The base of a bench heat press houses its air cylinder and anchors the column that takes the reaction: 14.1 kN upward, 292 mm behind the cylinder's axis. Datum: floor and cylinder axis, y rearward. At z 42 end a 172 x 62 mm liner, which stands on an end cap (eight M8 on R94), and, at y 292, an 80 mm column with a 120 mm washer (two M8 and a 4 mm dowel on R50); a 55 x 40 mm guide bush ends at z 143, a locating pin has a 10 mm register at y 56, and three 28 mm springs on R54 push up at z 133. Four M8 feet at x ±210, y -156 and 346 clamp a 450 x 532 mm floor sheet, with two M5 screws at x ±210, y 54; the walls take a 36 mm gauge, 30 mm regulator, 16 mm air plug and C20 inlet, and a small valve hangs inside, where an M4 screw also earths the base. We need 300 a year, for indoor use.

The moment, 14.1 kN x 0.292 m = 4.1 kNm, has to pass from column to cylinder inside one stiff piece. I choose an A356 sand casting, heat treated to T6 and powder coated: it gives walls, housing and ribs in one pattern, which suits 300 a year.

The column socket is 101 mm long, so its peak pressure is 6M/(dL²) = 30 MPa. It has at least 28 mm of metal in front and behind, where the column bears. Two ribs, 13 to 17 mm thick, run from it to the cylinder housing. The end cap's screws share 14.1 kN, 1.8 kN each, in threads 20 mm deep.

The outer walls are 7 mm thick and lean 8°, which also frees the pattern. Both seats are faced at z 42, so one set-up from below keeps column and cylinder parallel. An 8 mm hole in the deck lets the space above the piston breathe.

CAD program (CadQuery, mm):

```python
"""Base."""

import math
import cadquery as cq

G18 = 9.728  # G1/8 pipe thread, ISO 228
PITCH = {3: 0.5, 4: 0.7, 5: 0.8, 6: 1, 8: 1.25, 10: 1.5, 12: 1.75, G18: 0.907}
DOWEL_TIGHT = 0.02  # dowel holes are reamed so much under size
STOCK = 3  # machining stock on the castings
BASE_W, BASE_D, BASE_Y, BASE_R = 458, 540, 95, 14  # at the foot of the leaning walls
BASE_LEAN, BASE_WALL = 8, 7
RIM_Z, RIM_TOP, RIM_OUT, RIM_R = 8, 26, 6, 8
RELIEF_H, RELIEF_W, RELIEF_D = 3, 272, 346  # the rim is raised between its corners
DECK_Z, DECK_T = 143, 10
FLUTE_D, FLUTE_X, FLUTE_Y = 17, 228, 54
RING_D, RING_Z, SPINE_W, RIB_T, SOCKET_WALL = 207, 42, 110, 15, 28  # cylinder housing, two ribs to the column, and the walls before and behind it
FLOOR_Z, FLOOR_T, FLOOR_W, FLOOR_D = 15, 1, 450, 532  # bottom plate
FLOOR_SEAT, FLOOR_BOSS_Z = (FLOOR_W + 2, FLOOR_D + 2, 10.5), FLOOR_Z - 1
FOOT_STUD = 20
FEET = [(x, BASE_Y + y) for y in (-251, 251) for x in (-210, 210)]
FLOOR_SCREWS = [(-210, FLUTE_Y), (210, FLUTE_Y)]
GAUGE_X, GAUGE_HOLE, REGULATOR_X, REGULATOR_HOLE, WALL_UP = 55, 36.5, 124, 30.5, 55
BULKHEAD_X, BULKHEAD_HOLE = 158, 16.5  # rear wall
INLET_X, INLET_CUT, INLET_PITCH = -130, (32.5, 24.5, 3.5), 42  # IEC 60320 C20 inlet in the rear wall
VALVE_X, VALVE_Y, PAD_Z = 130, 150, 120  # bosses under the deck
VALVE_HOLES = [(-17.5, 9), (17.5, 9)]
VALVE_SCREWS = [(VALVE_X + x, VALVE_Y + y) for x, y in VALVE_HOLES]
BASE_EARTH, VENT, VENT_D = (-110, 270), (45, -40), 8
BASE_THREADS, FOOT_THREAD = {8: 20, 5: 13, 4: 10, 3: 10}, FOOT_STUD + 2  # depths
LINER_D = 172
LINER_H = 62
STROKE = 36
LINER_SEAT = LINER_D + 0.1
PISTON_H = 25
GUIDE_D = 55
GUIDE_BOSS = 70
GUIDE_Z = RING_Z + PISTON_H + STROKE
PIN_Y = 56
PIN_Z = 135
PIN_FLANGE = (24, 4)
PIN_HOLE = 10
SPRING_D = 28
SPRING_WIRE = 2.5
PIP_H = 5
COLUMN_Y = 292
COLUMN_D = 80
WASHER_D = 120
WASHER_SCREW_R = 50
DOWEL_D = 4
DOWEL_IN = 10


def tan(degrees):
    return math.tan(math.radians(degrees))


def polar(r, degrees):
    return r * math.cos(math.radians(degrees)), r * math.sin(math.radians(degrees))


def tap_drill(d):
    return round(d - PITCH[d], 1)


END_CAP_SCREWS = [polar(94, 22.5 + 45 * i) for i in range(8)]
WASHER_SCREWS = [polar(WASHER_SCREW_R, a) for a in (45, 135)]
BASE_DOWEL = (0, WASHER_SCREW_R)
SPRINGS = [polar(54, 30 + 120 * i) for i in range(3)]
BASE_FACINGS = [(0, RING_D + 8), (COLUMN_Y, WASHER_D + 4)]  # for the end cap and the column's washer


def leaning(x, y, z, facing, lean):
    """A plane on a wall that faces so many degrees round from -y and leans back: z points out of it, y up along it."""
    across, along = polar(1, facing)
    out, up = polar(1, lean)
    return cq.Plane((x, y, z), (across, along, 0), (along * out, -across * out, up))


BASE_FRONT = leaning(0, BASE_Y - BASE_D / 2, RIM_TOP, 0, BASE_LEAN)
BASE_REAR = leaning(0, BASE_Y + BASE_D / 2, RIM_TOP, 180, BASE_LEAN)
GAUGE_AT, REGULATOR_AT = (GAUGE_X, WALL_UP), (REGULATOR_X, WALL_UP)
BULKHEAD_AT, INLET_AT = (-BULKHEAD_X, WALL_UP), (-INLET_X, WALL_UP)


def at(points, z, tool):
    """Copies of a tool at the points, at height z."""
    return (
        cq.Workplane("XY", origin=(0, 0, z))
        .pushPoints(points)
        .eachpoint(lambda place: tool.val().moved(place), True)
    )


def hole(d, depth):
    """A plain hole, down from its place."""
    return cq.Workplane("XY").circle(d / 2).extrude(-depth)


def drilled(d, depth):
    """A blind hole, up from its place, that ends in the drill's point."""
    return (
        cq.Workplane("XZ")
        .polyline([(0, 0), (d / 2, 0), (d / 2, depth), (0, depth + 0.3 * d)])
        .close()
        .revolve(360, (0, 0, 0), (0, 1, 0))
    )


def tapped(d, depth):
    """A blind thread, up from its place, drilled three pitches deeper."""
    thread = cq.Workplane("XY").circle(d / 2).extrude(depth)
    return thread.union(drilled(tap_drill(d), depth + 3 * PITCH[d]))


def cone(r0, r1, height):
    return cq.Workplane(obj=cq.Solid.makeCone(r0, r1, height))


def boss(d, height, draft):
    """A round cast boss, d across at its free end, that reaches up to the deck."""
    return cone(d / 2, d / 2 + height * tan(draft), height)


def rounded(width, depth, r):
    return cq.Sketch().rect(width, depth).vertices().fillet(r)


def pocket(outline, depth, draft, radius):
    """The sand that stands in a cast pocket, from its outline up."""
    return outline.extrude(depth, taper=draft).faces(">Z").edges().fillet(radius)


def base_shell(inset, z0, z1, radius):
    """The leaning walls, or their inside, from z0 up to z1."""
    grow = 2 * ((RIM_TOP - z0) * tan(BASE_LEAN) - inset / math.cos(math.radians(BASE_LEAN)))
    return (
        cq.Workplane("XY", origin=(0, BASE_Y, z0))
        .rect(BASE_W + grow, BASE_D + grow)
        .extrude(z1 - z0, taper=BASE_LEAN)
        .edges("not #Z")
        .fillet(radius)
    )


def base_rim():
    return (
        cq.Workplane("XY", origin=(0, BASE_Y, RIM_Z))
        .placeSketch(rounded(BASE_W + 2 * RIM_OUT + 1, BASE_D + 2 * RIM_OUT + 1, RIM_R))
        .extrude(RIM_TOP - RIM_Z, taper=2)
        .faces(">Z")
        .edges()
        .fillet(1.5)
    )


def base_room():
    """The sand inside the walls, round the cylinder housing, the spine and the screw bosses."""
    under, ends = DECK_Z - DECK_T, RING_Z - STOCK
    ring_r, corner_r = RING_D / 2, 25
    # centre of the round between housing and spine, and where it touches the housing
    cx = SPINE_W / 2 + corner_r
    cy = math.sqrt((ring_r + corner_r) ** 2 - cx**2)
    tx, ty = (c * ring_r / (ring_r + corner_r) for c in (cx, cy))
    spine = (
        cq.Workplane("XY", origin=(0, 0, under))
        .moveTo(-SPINE_W / 2, BASE_D)
        .lineTo(-SPINE_W / 2, cy)
        .tangentArcPoint((-tx, ty), relative=False)
        .threePointArc((0, -ring_r), (tx, ty))
        .tangentArcPoint((SPINE_W / 2, cy), relative=False)
        .lineTo(SPINE_W / 2, BASE_D)
        .close()
        .extrude(ends - under, taper=1)
    )
    room = base_shell(BASE_WALL, RIM_Z, under, BASE_R - BASE_WALL).cut(spine)
    for x, y in FEET + FLOOR_SCREWS:
        corner = (x, y) in FEET
        middle = (x + math.copysign(20, x), y + corner * math.copysign(20, y), under)
        room = room.cut(
            cq.Workplane("XY", origin=middle)
            .placeSketch(rounded(62, 62 if corner else 34, 11))
            .extrude(FLOOR_BOSS_Z - under, taper=1)
        )
    return room.faces(">Z").edges().fillet(4)


def base_casting():
    under, ends = DECK_Z - DECK_T, RING_Z - STOCK
    height = DECK_Z - RIM_TOP
    column_r = COLUMN_D / 2 + SOCKET_WALL
    base = (
        base_rim()
        .union(base_shell(0, RIM_TOP, DECK_Z, BASE_R))
        .union(at([(0, COLUMN_Y)], RIM_TOP, cone(column_r + height * tan(1.5), column_r, height)))
        .faces(">Z")
        .edges()
        .fillet(3)
    )
    wall_foot = base.faces("|Z").faces(">Z[1]").val().innerWires()[0]
    base = base.newObject(wall_foot.Edges()).fillet(2.5)

    for plane, middle, length in (("XZ", 0, RELIEF_W), ("YZ", BASE_Y, RELIEF_D)):
        base = base.cut(
            cq.Workplane(plane)
            .polyline([
                (middle - length / 2 - RELIEF_H, RIM_Z),
                (middle + length / 2 + RELIEF_H, RIM_Z),
                (middle + length / 2, RIM_Z + RELIEF_H),
                (middle - length / 2, RIM_Z + RELIEF_H),
            ])
            .close()
            .extrude(BASE_D, both=True)
        )
    flute = cone(FLUTE_D / 2, FLUTE_D / 2 + 2.2, height)
    base = base.cut(at([(-FLUTE_X, FLUTE_Y), (FLUTE_X, FLUTE_Y)], RIM_TOP, flute))
    base = base.cut(base_room())

    liner = cq.Workplane("XY", origin=(0, 0, ends)).circle(LINER_D / 2 - STOCK)
    y0, y1 = RING_D / 2, COLUMN_Y - COLUMN_D / 2 - SOCKET_WALL
    between_ribs = (
        cq.Workplane("XY", origin=(0, (y0 + y1) / 2, ends))
        .placeSketch(rounded(SPINE_W - 2 * RIB_T, y1 - y0, 15))
    )
    base = base.cut(pocket(liner, under - ends, 1.5, 4))
    base = base.cut(pocket(between_ribs, under - ends, 1.5, 4))

    base = (
        base
        .union(at([(0, 0)], GUIDE_Z - STOCK, boss(GUIDE_BOSS, under - GUIDE_Z + STOCK, 1.5)))
        .union(at(SPRINGS, under - PIP_H, boss(SPRING_D - 2 * SPRING_WIRE - 4, PIP_H, 10)))
        .union(at(VALVE_SCREWS + [BASE_EARTH], PAD_Z - 2, boss(12, under - PAD_Z + 2, 5)))
    )
    for y, d, z in ((0, GUIDE_D, GUIDE_Z - STOCK), (COLUMN_Y, COLUMN_D, ends)):
        r = d / 2 - STOCK
        base = base.cut(at([(0, y)], z, cone(r, r - (DECK_Z - z) * tan(1.5), DECK_Z - z)))
    return base


base = base_casting()
for y, d in BASE_FACINGS:
    base = base.cut(at([(0, y)], RING_Z, hole(d, STOCK)))
base = base.cut(  # seat of the bottom plate
    cq.Workplane("XY", origin=(0, BASE_Y, FLOOR_Z + FLOOR_T))
    .placeSketch(rounded(*FLOOR_SEAT))
    .extrude(-FLOOR_Z)
)
base = base.cut(
    cq.Workplane("XY", origin=(0, 0, RING_Z))
    .circle(LINER_SEAT / 2)
    .circle(GUIDE_BOSS / 2 + 2)
    .extrude(LINER_H)
)
base = (
    base
    .cut(at([(0, 0)], GUIDE_Z, hole(GUIDE_BOSS + 4, STOCK)))
    .cut(at([(0, 0)], DECK_Z, hole(GUIDE_D, DECK_Z - GUIDE_Z)))
    .cut(at([(0, COLUMN_Y)], DECK_Z, hole(COLUMN_D, DECK_Z - RING_Z)))
    .cut(at([(x, COLUMN_Y + y) for x, y in WASHER_SCREWS], RING_Z, tapped(8, BASE_THREADS[8])))
    .cut(at([(BASE_DOWEL[0], COLUMN_Y + BASE_DOWEL[1])], RING_Z, drilled(DOWEL_D - DOWEL_TIGHT, DOWEL_IN + 1)))
    .cut(at([(0, PIN_Y)], PIN_Z, hole(PIN_FLANGE[0] + 2, STOCK)))
    .cut(at([(0, PIN_Y)], DECK_Z, hole(PIN_HOLE, DECK_Z - PIN_Z)))
    .cut(at([VENT], DECK_Z, hole(VENT_D, DECK_T)))  # the room above the piston breathes here
    .cut(at(END_CAP_SCREWS, RING_Z, tapped(8, BASE_THREADS[8])))
    .cut(at(FEET, FLOOR_Z + FLOOR_T, tapped(8, FOOT_THREAD)))
    .cut(at(FLOOR_SCREWS, FLOOR_Z + FLOOR_T, tapped(5, BASE_THREADS[5])))
)
for points, d in ((VALVE_SCREWS, 3), ([BASE_EARTH], 4)):
    base = base.cut(at(points, PAD_Z, hole(16, 2)))
    base = base.cut(at(points, PAD_Z, tapped(d, BASE_THREADS[d])))

inlet_screws = [(INLET_AT[0] + x, INLET_AT[1]) for x in (-INLET_PITCH / 2, INLET_PITCH / 2)]
for wall, points, d in (
    (BASE_FRONT, [GAUGE_AT], GAUGE_HOLE),
    (BASE_FRONT, [REGULATOR_AT], REGULATOR_HOLE),
    (BASE_REAR, [BULKHEAD_AT], BULKHEAD_HOLE),
    (BASE_REAR, inlet_screws, 3),
):
    base = base.cut(cq.Workplane(wall).pushPoints(points).circle(d / 2).extrude(-BASE_WALL - 1))
base = base.cut(
    cq.Workplane(BASE_REAR)
    .center(*INLET_AT)
    .placeSketch(rounded(*INLET_CUT))
    .extrude(-BASE_WALL - 1)
)

result = base
```
